Behind the column of a gear hobbing machine sits a cast box full of electrical terminals. Its lid needs a seal against coolant mist, oil and dust.

- Box: 400 × 300 mm outside with 12 mm corner radii; the rim on which the lid closes is 18 mm wide, with 20 mm radii inside.
- Lid: plain steel sheet, only 3 mm thick.
- Eight M5 screws, at the corners and the middles of the sides, on a rectangle of 382 × 282 mm.
- No liquid pressure, only splashes and mist.
- An electrician opens the lid now and then and will use the seal again.
- 20 machines a year, one box each.

The thin lid decides this one. Its screws are up to 191 mm apart, and solid rubber would bow a 3 mm sheet between them and leak in the middle. Soft foam closes with little force, so the lid stays nearly flat.

The foam is closed-cell NBR: it resists oil, and mist can't soak through it. It is 3 mm thick and meant to be squeezed to 2 mm. A third of the thickness is a lot for rubber but normal for foam, and it follows both the cast rim and a slightly bent lid.

The gasket covers the whole 18 mm rim. The screw holes, 5.5 mm, lie in the middle of it and leave just over 6 mm of foam on either side, and 5 mm at the rounded outer corners. It's a single closed frame, so no corner has a joint to open up. Laser cutting makes it from sheet without a die, which suits 20 a year.

As drawn, though, nothing stops the lid at 2 mm. At roughly 0.1 N/mm² the frame's 24,000 mm² of foam need about 2400 N, or 300 N a screw, but an M5 tightened with 5 N m pulls with some 5000 N. It would crush the foam around itself and bow the lid after all. Before the gasket is made, its eight holes must grow from 5.5 to 9 mm, each to hold a steel spacer ring 2 mm thick, 5.5 mm inside and 9 mm outside, on which the lid comes to rest. That still leaves 4.5 mm of foam on either side, and just over 3 mm at the outer corners.

CAD program (FreeCAD, mm):

```python
"""Terminal gasket."""

import FreeCAD as App
import Part
from FreeCAD import Vector


def both(half, middle=0):
    return middle - half, middle + half


def grid(us, vs):
    return [(u, v) for u in us for v in vs]


CLEARANCE = {4: 4.5, 5: 5.5, 6: 6.6, 8: 9, 10: 11, 12: 13.5, 16: 17.5, 20: 22, 24: 26}
TERMINAL_BOX = (400, 300, 100)
TERMINAL_RIM = (18, 16)
LID_GASKET_T = 3
TERMINAL_LID_BOLTS = grid((-191, 0, 191), both(141)) + grid(both(191), [0])


def drill(d, span, points):
    """The clearance holes of a set of screws, past both ends of span."""
    height = span[1] - span[0] + 2
    return [Part.makeCylinder(CLEARANCE[d] / 2, height, Vector(u, v, span[0] - 1)) for u, v in points]


def pad(size, span, r):
    """A rectangle about the z axis, over span along it, with rounded corners."""
    height = span[1] - span[0]
    solid = Part.makeBox(size[0], size[1], height, Vector(-size[0] / 2, -size[1] / 2, span[0]))
    return solid.makeFillet(r, [e for e in solid.Edges if e.BoundBox.ZLength > height / 2])


gasket = pad(TERMINAL_BOX, (0, LID_GASKET_T), r=12)
opening = pad([size - 2 * TERMINAL_RIM[0] for size in TERMINAL_BOX], (-1, LID_GASKET_T + 1), r=20)
gasket = gasket.cut([opening] + drill(5, (0, LID_GASKET_T), TERMINAL_LID_BOLTS))

result = gasket.removeSplitter()
Part.show(result)
```
